Seal wanted for the lid of an electronic controller on a forestry machine. It sits under a sheet cover near hydraulic valves, so expect oil mist, damp, frost and constant shaking. It is opened now and then for repair.

The box's rim is 200 × 124 mm outside and 10 mm wide all round; the pocket's inner corners have an 8.5 mm radius. The lid is a flat 3 mm aluminium sheet of the same outside size. Six M4 screws pull it down. From the box's centre they stand at x ±93, y ±55 mm, and at x 0, y ±57 mm.

300 controllers a year.

Oil mist rules out ordinary weather rubber, so the gasket is NBR. A flat frame needs no groove in the box and no mould; at 300 a year it is simply cut from 1.5 mm sheet.

Under the lid it is pressed to 1.2 mm, a squeeze of 20%. With the brief's six screws alone, which stand up to 110 mm apart, the thin lid couldn't hold that. Solid NBR pushes back with at least 1 MPa, which is 10 N per mm of rim. Even a strip of lid 50 mm wide, held level at both screws, would bow by 10 × 110⁴ / (384 × 70,000 × 112.5) = 0.48 mm under that push. The push fades as the lid lifts, so the bow would settle at about 0.2 mm. Of the 0.3 mm of squeeze that would leave about 0.1 mm midway, too little for rubber that also sets with age, so the seal could leak there. The gasket therefore has holes for six more M4 screws, at x ±46.5, y ±57 mm and at x ±95, y 0. With at most 55 mm between screws the bow falls to 0.03 mm. At the same six places the box's designer is asked for M4 threads 10 mm deep in the rim, and the lid's designer for 4.5 mm holes.

It covers the whole rim, since a wide seal is easy to lay in place and stays there. The screws pass through it in 4.5 mm holes. At the eight screws between the corners 2.75 mm of rubber remains on each side of the hole, which is the narrowest point; at the corners it is more than 4 mm. Whether it stays tight under hosing is to be tested.

The model, in FreeCAD:

```python
"""Box gasket."""

import FreeCAD as App
import Part
from FreeCAD import Vector

BOX = (200, 124, 42)
BOX_WALL = 10
LID_SCREWS = [(x, way * y) for x, y in ((-93, 55), (0, 57), (93, 55)) for way in (-1, 1)]
LID_SCREWS += [(x, y) for x in (-46.5, 46.5) for y in (-57, 57)] + [(-95, 0), (95, 0)]  # halfway between, so that the lid stays flat


def oblong(x0, y0, x1, y1, r, height):
    box = Part.makeBox(x1 - x0, y1 - y0, height, Vector(x0, y0, 0))
    return box.makeFillet(r, [e for e in box.Edges if e.BoundBox.ZLength > height / 2])


def holes(d, depth, *places):
    return [Part.makeCylinder(d / 2, depth, Vector(x, y, 0)) for x, y in places]


BOX_CORNER = 8.5
BOX_POCKET = (BOX[0] - 2 * BOX_WALL, BOX[1] - 2 * BOX_WALL)
GASKET_T = 1.5

gasket = oblong(-BOX[0] / 2, -BOX[1] / 2, BOX[0] / 2, BOX[1] / 2, 3, GASKET_T)
gasket = gasket.cut(oblong(-BOX_POCKET[0] / 2, -BOX_POCKET[1] / 2, BOX_POCKET[0] / 2, BOX_POCKET[1] / 2, BOX_CORNER, GASKET_T))
gasket = gasket.cut(holes(4.5, GASKET_T, *LID_SCREWS))

result = gasket
Part.show(result)
```
